- Closes the front end of a small electric slide and supports the free end of its ball screw.
- Datum: x 0 at the base's end face, block toward -x; y from the centre plane; z from the bed.
- Screw bearing: 9 outside, 4 wide, at z 21. It must float along x.
- Bumper: cord 6.4 x 7.5 at z 10.5, to stand 1.4 out of the face.
- Overrun: a 3 mm steel pin strikes the face at y 0, z 31.5 with the drive's peak push of 160 N.
- Base: M3 x 10 cap screws at y ±12.5, z 3.3, to enter it by 5.5; 2.5 mm dowels at y ±6, z 2.6, standing 3 out.
- Side covers: M2.5 x 10 cap screws at y ±14.2, z 27, entering 5.5.
- Dust strip: 21 wide, lies at z 36; its clamp has M2.5 screws at x -8, y ±5.5, entering 4.9.
- Front cap: M2 screws at y ±10, z 15, from the front.
- Room: 35 wide, 13 deep; a moving cover passes at z 37.1.
- Yearly need: 4,000. The part is in plain view.

Many seats, pockets and screw recesses in one small block suit die casting at this volume. It is A380 with 1.5 degrees of draft, machined only on its inner face, seats and holes, then painted.

The block is 11.4 mm long. The two lower pockets, cored from the inner face, leave a 4 mm front wall, which also holds the cap's M2 threads. Between the two upper pockets a web more than 5 mm wide stays solid, because the stop pin strikes there. That blow tips the block about its lower screws, so the two upper ones take 160 x 28.2 / 23.7 = 190 N, or 95 N each. All four have 4.5 mm of metal under their heads.

The bearing's seat is 4.5 mm deep for a 4 mm bearing, which leaves it 0.5 mm to float. The bumper's hole is 6.1 mm deep and 6 mm wide, so the 6.4 mm cord grips by itself.

The foot stays 0.3 mm off the bed, so only the base seats there. The strip's seat is milled level at z 36, 21.2 mm wide.

CAD program (FreeCAD, mm):

```python
"""Front block."""

import math
import FreeCAD as App
import Part
from FreeCAD import Vector

WIDTH = 35
STROKE = 50
OVERTRAVEL = 2  # at each end, up to the bumper
AXIS_Z = 21  # height of screw and motor
BASE_X, BASE_L = 15, 113.5
REAR_X = BASE_X + BASE_L
HOME_X = 96  # middle of the slider
PITCH = {2: 0.4, 2.5: 0.45, 3: 0.5}  # ISO metric coarse threads
CLEAR = {2: 2.4, 2.5: 2.9, 3: 3.4}  # ISO 273 clearance holes
LEAD_IN = 0.4  # chamfer of bores and spigots


def both_sides(*spots):
    """Spots (y, z) and their mirror images across y = 0."""
    return [(side * y, z) for y, z in spots for side in (1, -1)]


BASE_SCREWS = both_sides((12.5, 3.3))
DOWELS = both_sides((6, 2.6))
DOWEL_FREE = 2.52
DECK_Z = 36  # the strip lies here
SHOULDER_Z, SHOULDER_Y, DECK_Y = 35.4, 14.7, 14.1
SIDE_PORT = (14.2, 27)
BLOCK_DRAFT, CORE_DRAFT = 1.5, 3
BLOCK_FOOT, BLOCK_TOP = 0.3, 36.6
BLOCK_FLANGE = 4.5  # metal under the heads of the fixing screws
FOOT_RECESS = (15.5, 6.4)  # half width and height of the recess for the base screws
SEAT_W, SEAT_CHAMFER = 21.2, 0.5  # milled seat of the strip
FRONT_L, FRONT_WALL = 11.4, 4
FRONT_BEARING, FRONT_SEAT = (4, 9, 4), 4.5  # 684 ZZ: bore, outside, width; depth of its seat
POCKET_R, POCKET_BLEND = 1.2, 0.8  # cored pockets, each as its limits in y and z and the x of its floor
FRONT_POCKETS = [((7, 14.5, 9.5, 21.5), FRONT_WALL - FRONT_L), ((-14.5, -7, 9.5, 21.5), FRONT_WALL - FRONT_L), ((3, 9, 28, 33), -5.5), ((-9, -3, 28, 33), -5.5)]
BUMPER_D = 6
BUMPER_L = 7.5
BUMPER_Z = 10.5
CAP_SCREWS = both_sides((10, 15))
SLIDER_L = 44
RETURN_CAP = (5.6, 21.8, 6.6)  # thick, wide, high
CLAMP_PITCH = 11
FRONT_CLAMP_X = 7
CLAMP_THREAD = 5.7


def outline(corners, x, inset=0):
    """A closed wire at x, from anticlockwise corners (y, z, radius), moved inward by inset; only square corners may be round."""
    points = [Vector(x, y, z) for y, z, r in corners]
    starts, ends, arcs = [], [], []
    for i, (y, z, r) in enumerate(corners):
        u = (points[i] - points[i - 1]).normalize()
        v = (points[(i + 1) % len(points)] - points[i]).normalize()
        inward = Vector(0, -u.z - v.z, u.y + v.y) * (1 / (1 + u.dot(v)))
        corner = points[i] + inward * inset
        if r:
            r -= inset
            start, end = corner - u * r, corner + v * r
            middle = corner + inward * (r * (1 - math.sqrt(0.5)))
            arcs.append(Part.Arc(start, middle, end).toShape())
        else:
            start = end = corner
            arcs.append(None)
        starts.append(start)
        ends.append(end)
    edges = []
    for i, arc in enumerate(arcs):
        edges.append(Part.makeLine(ends[i - 1], starts[i]))
        if arc:
            edges.append(arc)
    return Part.Wire(edges)


def mirrored(half):
    """The corners of a section that is symmetric about y = 0, from those of its +y half."""
    return half + [(-y, *rest) for y, *rest in reversed(half)]


def blended(body, x, r):
    """The body with the edges of its end face at x rounded."""
    edges = [e for e in body.Edges if all(abs(v.X - x) < 1e-5 for v in e.Vertexes)]
    return body.makeFillet(r, edges)


def drafted(corners, start, end, angle, blend=0):
    """The section at x = start, drawn to end, narrowing by the draft angle; blend rounds its far edge."""
    inset = abs(end - start) * math.tan(math.radians(angle))
    body = Part.makeLoft([outline(corners, start), outline(corners, end, inset)], True, True)
    return blended(body, end, blend) if blend else body


def drafted_disc(y, z, r, start, end, angle, blend=0):
    """A round core from x = start to end, narrowing by the draft angle."""
    length = abs(end - start)
    narrow = r - length * math.tan(math.radians(angle))
    body = Part.makeCone(r, narrow, length, Vector(start, y, z), Vector(end - start, 0, 0))
    return blended(body, end, blend) if blend else body


def tapered(limits, r, narrow, wide, angle, blend=0):
    """A drafted pocket or boss, given by the limits and corner radius of its narrow end."""
    grow = abs(wide - narrow) * math.tan(math.radians(angle))
    y0, y1, z0, z1 = *sorted(limits[:2]), *sorted(limits[2:])
    y0, y1, z0, z1, r = y0 - grow, y1 + grow, z0 - grow, z1 + grow, r + grow
    return drafted([(y0, z0, r), (y1, z0, r), (y1, z1, r), (y0, z1, r)], wide, narrow, angle, blend)


def bore(y, z, d, depth, lead_in=LEAD_IN):
    """A bore from the inner face toward -x, with its lead-in."""
    mouth, inward = Vector(0, y, z), Vector(-1, 0, 0)
    hole = Part.makeCylinder(d / 2, depth, mouth, inward)
    if lead_in:
        hole = hole.fuse(Part.makeCone(d / 2 + lead_in, d / 2, lead_in, mouth, inward)).removeSplitter()
    return hole


def tap_drill(d, depth):
    """Diameter and depth of the drilled hole under a thread."""
    return d - PITCH[d], depth + 2 * PITCH[d]


def tapped(d, depth, top):
    """A blind tapped hole below top."""
    core, drilled = tap_drill(d, depth)
    down = Vector(0, 0, -1)
    hole = Part.makeCylinder(d / 2, depth, top, down)
    return hole.fuse(Part.makeCylinder(core / 2, drilled, top, down)).removeSplitter()


def end_gap(way):
    """From the slider's body to the front (-1) or rear (1) block, at the end of the overtravel."""
    return (REAR_X - HOME_X if way > 0 else HOME_X - STROKE - BASE_X) - SLIDER_L / 2 - OVERTRAVEL


def bumper_depth(way):
    """How deep the bumper sits in its block, so that it meets the return cap there."""
    return BUMPER_L + RETURN_CAP[0] - end_gap(way)


def seat_chamfers(start, end):
    """Along both edges of the strip's seat."""
    half = SEAT_W / 2 + SEAT_CHAMFER
    corners = mirrored([(SEAT_W / 2, BLOCK_TOP - SEAT_CHAMFER, 0), (half + 0.5, BLOCK_TOP + 0.5, 0)])
    return Part.Face(outline(corners, start)).extrude(Vector(end - start, 0, 0))


def screw_recesses(way, length):
    """Cored room for the heads of the screws that hold a block to base and side covers; it opens toward way."""
    half, high = FOOT_RECESS
    floor, mouth, (port_y, port_z) = way * BLOCK_FLANGE, way * (length + 1), SIDE_PORT
    return [tapered((-half, half, -5, high), 1.2, floor, mouth, 2),
            *[tapered((side * (port_y - 2.4), side * 25, port_z - 2.4, port_z + 2.4), 2, floor, mouth, 2) for side in (1, -1)]]


def cored(pockets, mouth):
    return [tapered(limits, POCKET_R, floor, mouth, CORE_DRAFT, POCKET_BLEND) for limits, floor in pockets]


def front_block_pockets():
    """Cored from the inner face: four pockets, and the leads of the bearing's and the bumper's seats."""
    return cored(FRONT_POCKETS, 1) + [drafted_disc(0, AXIS_Z, FRONT_BEARING[1] / 2 - 0.3, 1, FRONT_WALL - FRONT_L - 1, CORE_DRAFT, POCKET_BLEND),
                                      drafted_disc(0, BUMPER_Z, BUMPER_D / 2 - 0.3, 1, 0.4 - bumper_depth(-1), CORE_DRAFT)]


def front_block_blank():
    """As cast, from its inner face at x = 0 toward -x."""
    section = mirrored([(WIDTH / 2, BLOCK_FOOT, 1.1), (WIDTH / 2, SHOULDER_Z, 1.1), (SHOULDER_Y + 0.3, SHOULDER_Z, 0), (DECK_Y, BLOCK_TOP, 0)])
    block = drafted(section, 0, -FRONT_L, BLOCK_DRAFT, 0.6)
    for core in screw_recesses(-1, FRONT_L) + front_block_pockets():
        block = block.cut(core)
    return block


block = front_block_blank()
cuts = [bore(0, AXIS_Z, FRONT_BEARING[1], FRONT_SEAT),
        bore(0, BUMPER_Z, BUMPER_D, bumper_depth(-1))]
for spots, d, lead_in in ((BASE_SCREWS, CLEAR[3], 0), (both_sides(SIDE_PORT), CLEAR[2.5], 0), (DOWELS, DOWEL_FREE, 0.3)):
    cuts += [bore(y, z, d, BLOCK_FLANGE, lead_in) for y, z in spots]
cuts += [Part.makeCylinder(1, FRONT_WALL, Vector(-FRONT_L, y, z), Vector(1, 0, 0)) for y, z in CAP_SCREWS]
cuts.append(Part.makeBox(3 * FRONT_L, SEAT_W, 2, Vector(-1.5 * FRONT_L, -SEAT_W / 2, DECK_Z)))
cuts.append(seat_chamfers(-FRONT_L, 0))
cuts += [tapped(2.5, CLAMP_THREAD, Vector(FRONT_CLAMP_X - BASE_X, side * CLAMP_PITCH / 2, DECK_Z)) for side in (1, -1)]
for tool in cuts:
    block = block.cut(tool)

result = block.removeSplitter()
Part.show(result)
```
